A toy drone finds walls by pulsing infrared light at 940 nm in four directions in turn. This part collects the echo from all four and delivers it to a single receiver below. The datum is the receiver's upright axis, at the level of the sensor head's flat underside. Left and right are as seen from the front.

- Four channels, 2.8 mm wide and 1.3 mm deep, meet on the axis under the head. They open to the outside at about 3.2 mm to the left, 11.0 to the right, 10.8 forward and 10.6 rearward.
- The ends must sit back from those openings, out of stray light.
- Below the crossing a bore leads down to the receiver's hood. It is 3.1 mm across at its lower end, 20.4 mm below the datum.
- The head's underside has a well 2 mm wide and 0.5 mm deep, 6.9 mm to the right of the axis.
- Visible light should be kept out.
- The head shuts the part in; it carries no load. Yearly quantity: 60,000.

Light has to turn through a right angle from four directions into one stem. An inverted pyramid sunk into the top of the crossing does it, with four facets at 45°. Polycarbonate has an index of about 1.57, so light beyond asin(1/1.57) = 40° reflects totally. The facets need no mirror coating.

I use a black grade that passes infrared, so the guide filters out visible light itself. It is injection moulded in a polished tool.

The arms are 2.6 mm wide and 1.2 mm thick, which leaves 0.1 mm beside and above them in the channels. They end 2.5, 8.9, 6.5 and 8.5 mm from the axis, all behind the openings. The stem is 2.6 mm across at its lower end, 20.2 mm below the datum, just inside the hood.

The gate goes on top of the longest arm, under the head's well. Its mark has room there, and the four ends and the stem's face stay clean.

The model, in build123d:

```python
"""Light guide. Its four ends look out under the sensor head; four facets at 45 degrees turn the echo down its stem to the receiver.
The brief's datum lies at x = -3.9, y = -7, z = 64; right is +x, forward is -y and up is +z."""

import math
from build123d import *

CORE_DRAFT = math.tan(math.radians(0.6))  # on each side of the stem
NECK_TOP = 64
RECEIVER, GUIDE_X, GUIDE_Y, GUIDE_W, GUIDE_T, GUIDE_LOW = (-3.9, -7), (-6.4, 5), (-13.5, 1.5), 2.6, 1.2, 43.8


def outline(corners, inset=0.0, plane=Plane.XY):
    """A closed wire through corners (a, b, radius), listed anticlockwise, moved inward by inset."""
    points, ends = [Vector(a, b) for a, b, _ in corners], []
    for k, (_, _, radius) in enumerate(corners):
        into, out = (points[k] - points[k - 1]).normalized(), (points[(k + 1) % len(points)] - points[k]).normalized()
        corner = points[k] + (Vector(-into.Y, into.X) + Vector(-out.Y, out.X)) * (inset / (1 + into.dot(out)))
        turn = math.atan2(into.cross(out).Z, into.dot(out))
        radius = max(radius - math.copysign(1, turn) * inset, 0.3) if radius else 0
        reach = radius * math.tan(abs(turn) / 2)
        ends.append((corner - into * reach, corner + (out - into).normalized() * (radius / math.cos(turn / 2) - radius) if radius else None, corner + out * reach))
    edges = []
    for (start, middle, end), following in zip(ends, ends[1:] + ends[:1]):
        if middle is not None:
            edges.append(Edge.make_three_point_arc(*map(plane.from_local_coords, (start, middle, end))))
        edges.append(Edge.make_line(*map(plane.from_local_coords, (end, following[0]))))
    return Wire(edges)


def oblong(a0, a1, b0, b1, radius=0):
    (a0, a1), (b0, b1) = sorted((a0, a1)), sorted((b0, b1))
    return [(a1, b0, radius), (a1, b1, radius), (a0, b1, radius), (a0, b0, radius)]


ALONG_Z = Plane.XY.offset


def stack(corners, *levels, along=ALONG_Z):
    """A solid through one outline at levels (height, inset)."""
    return Solid.make_loft([outline(corners, inset, along(height)) for height, inset in levels], ruled=True)


def slab(corners, start, end, inset=0.0, along=ALONG_Z):
    return Solid.extrude(Face(outline(corners, inset, along(start))), along(end).origin - along(start).origin)


def turned(a, b, *rings, along=ALONG_Z):
    """A round body at (a, b) through rings (height, diameter)."""
    rim = [(0, rings[0][0]), *((d / 2, height) for height, d in rings), (0, rings[-1][0])]
    axis = Axis(along(0).from_local_coords((a, b)), along(1).origin - along(0).origin)
    return Solid.revolve(Face(Wire.make_polygon([along(height).from_local_coords((a + r, b)) for r, height in rim])), 360, axis)


def boss(a, b, d, root, tip, along=ALONG_Z):
    """A boss or a core pin, d across at its tip."""
    return turned(a, b, (root, d + 2 * CORE_DRAFT * abs(tip - root)), (tip, d), along=along)


def guide_cross(xs, ys):
    """The plan of the light guide, or of its channels."""
    (x, y), half = RECEIVER, GUIDE_W / 2
    left, right, front, back = x - half, x + half, y - half, y + half
    corners = [(xs[1], front), (xs[1], back), (right, back), (right, ys[1]), (left, ys[1]), (left, back), (xs[0], back), (xs[0], front), (left, front), (left, ys[0]), (right, ys[0]), (right, front)]
    return [(a, b, 0) for a, b in corners]


top = NECK_TOP - 0.1
x, y = RECEIVER
with BuildPart() as guide:
    add(slab(guide_cross(GUIDE_X, GUIDE_Y), top - GUIDE_T, top))
    add(boss(x, y, GUIDE_W, top - GUIDE_T, GUIDE_LOW))
    add(stack(oblong(x - GUIDE_T, x + GUIDE_T, y - GUIDE_T, y + GUIDE_T), (top, 0), (top - GUIDE_T + 0.1, GUIDE_T - 0.1)), mode=Mode.SUBTRACT)

result = guide.part
```
